A tote robot pushes its climbing pinions out sideways and draws them back. This part links a sliding carriage to the turning pinion shaft below it. Heights are from the shaft's axis, depths outward from the inner face of the shaft's bearing.

- The bearing is 17 x 30 x 7 mm. It must be pushed both ways. One motor pushes the shafts of both sides, with up to 570 N each; if one shaft jams, it takes all 1,140 N.
- The shaft is guided elsewhere and may stand 0.3 mm off in any direction. It must not be forced.
- The carriage's flat underside is 107.5 mm up. It has two 5.5 mm holes, 13 mm to either side and 5 mm deep from the datum.
- The part travels 50 mm outward through a slot in a plate, 69.5 to 81.5 mm up. The slot is 56 mm wide and runs from -0.1 to 60.1 mm.
- 1,000 are needed a year.

The part must push the bearing without guiding it. I bore the seat to 30.8 mm, which leaves 0.4 mm all round, and make it 7.05 mm deep. A 2 mm shoulder holds the outer ring on one side. Washers under four M4 screws hold it on the other.

The slot leaves 10.2 mm for the thickness beside the 50 mm of travel, so the fork is 10 mm thick. At 46 mm wide it has 5 mm free on each side.

It is milled from 25 mm 6061 bar. A window that left two legs of 9 mm would save some 50 g, but at its upper end a jam would give 1,140 x 90.5 / (18 x 10² / 6) = 344 MPa, above the yield of some 275 MPa. So I leave the fork solid. Just under its foot, 91.5 mm up, a jam gives 1,140 x 91.5 / (46 x 10² / 6) = 136 MPa, half the yield.

M5 threads in the foot take the carriage's screws. Two of them in a foot 10 mm deep would be a weak spot too: a jam would put 1,140 x 107.5 / 5 / 2 = 12.3 kN on each, far over its preload. So the foot has a heel. From 91.5 mm up, 10 mm above the plate, it runs 12 mm further inward, and a second pair of threads stands there, 12 mm behind the first. Whichever way the fork is pushed, one pair lies 17 mm from the edge on which the foot tips, and takes 1,140 x 107.5 / 17 / 2 = 3.6 kN a screw, some half of its preload.

So the fork stands a jam at full thrust, and each side keeps its 570 N. For the second pair of screws I ask the carriage's designer for two more 5.5 mm holes, 13 mm to either side and 7 mm inward of the datum. With the fork fully in, the heel doesn't pass the slot, so the fork is drawn some 30 mm out while the plate is lowered over it.

The model, in build123d:

```python
"""Fork, drawn with y up from the shaft's axis; z runs outward from the bearing's inner face."""

import math
from functools import cache
from build123d import *

SIDES = (-1, 1)
PITCH = {3: 0.5, 4: 0.7, 5: 0.8, 6: 1, 8: 1.25, 10: 1.5}  # metric coarse threads
LEAD_IN = 0.4  # chamfer at the mouth of a seat
WHEEL_D = 205
AXLE_Z = WHEEL_D / 2
FORK_BEARING = (17, 30, 7)
FORK_T = 10
FORK_R = 23
FORK_FLOAT = 0.4
FORK_HEEL, FORK_HEEL_H = 12, 16  # above the slotted plate the foot runs so much further inward, and is so high
BRIDGE_Z = 172
BRIDGE_T = 10
RAIL15 = dict(length=350, wide=15, high=15, waist=11, hole=4.5, head=7.5, sink=5.3, top=28, gap=4.3, block=(61.4, 34, 39.4), pattern=(26, 26), thread=4, deep=5)
CARRIAGE_Z = BRIDGE_Z + BRIDGE_T + RAIL15["top"]


def polar(circle, count, first=0):
    return [(circle / 2 * math.cos(a), circle / 2 * math.sin(a)) for a in (math.radians(first + 360 * k / count) for k in range(count))]


def facing(point, way):
    return Location(Plane(point, z_dir=way))


def below(points, z=0):
    return [facing((x, y, z), (0, 0, -1)) for x, y in points]


def in_edge(points, way, thickness):
    return [facing((x, y, thickness / 2), (*way, 0)) for x, y in points]


def shape(points, r=0):
    """A polygon with rounded corners; a third number is that corner's own radius."""
    with BuildSketch() as sketch:
        with BuildLine():
            Polyline(*[p[:2] for p in points], close=True)
        make_face()
        for p in points:
            if radius := p[2] if len(p) > 2 else r:
                fillet(sketch.vertices().sort_by_distance((*p[:2], 0))[0], radius)
    face = sketch.face()
    return face if face.normal_at().Z > 0 else -face


def section(profile):
    """The half section (r, z) of a round piece."""
    return Plane.XZ * shape(profile)


@cache
def cutter(profile):
    with BuildPart() as tool:
        revolve(section([(0, 0), *profile, (0, profile[-1][1])]), Axis.Z)
    return tool.part


def holes(d, depth, places, *profile):
    """Plain holes, or stepped ones along the profile (r, z)."""
    tool = cutter(profile or ((d / 2, 0), (d / 2, -depth)))
    with Locations(*places):
        add(tool, mode=Mode.SUBTRACT)


def seats(d, depth, places, shoulder=0, through=0):
    """Seats with a lead-in; behind a shoulder of the width given, a smaller bore runs through."""
    behind = [(d / 2 - shoulder, -depth), (d / 2 - shoulder, -through)] if shoulder else []
    holes(d, depth, places, (d / 2 + LEAD_IN, 0), (d / 2, -LEAD_IN), (d / 2, -depth), *behind)


def tapped(d, depth, places):
    """Blind threads; the core hole runs three pitches deeper."""
    core = (d - PITCH[d]) / 2
    holes(d, depth, places, (d / 2, 0), (d / 2, -depth), (core, -depth), (core, -depth - 3 * PITCH[d]))


FORK_SCREW_X = 13
FORK_SEAT = FORK_BEARING[1] + 2 * FORK_FLOAT


def keeper_holes(bearing):
    """Four screws whose washers keep a bearing's outer ring in its seat."""
    return polar(bearing[1] + 9, 4, 45)


seat = FORK_SEAT
deep = FORK_BEARING[2] + 0.05
thick = FORK_T
r = FORK_R
reach = CARRIAGE_Z - AXLE_Z
screw_x = FORK_SCREW_X
keepers = keeper_holes(FORK_BEARING)
under = reach - FORK_HEEL_H
foot = [(under - 10, thick), (reach, thick), (reach, -FORK_HEEL), (under, -FORK_HEEL), (under, 0, 4), (under - 10, 0)]  # (y, z)

with BuildPart() as part:
    with BuildSketch():
        add(shape([(-r, reach, 0), (-r, -math.copysign(r, reach)), (r, -math.copysign(r, reach)), (r, reach, 0)], r / 2))
    extrude(amount=thick)
    extrude(Plane.YZ * shape(foot), r, both=True)
    seats(seat, deep, below([(0, 0)]), 2, thick)
    holes(4, thick, below(keepers))
    tapped(5, 11, in_edge([(s * screw_x, reach) for s in SIDES], (0, math.copysign(1, reach)), thick))
    tapped(5, 11, [facing((s * screw_x, reach, thick / 2 - FORK_HEEL), (0, 1, 0)) for s in SIDES])  # the heel's pair

result = part.part
```
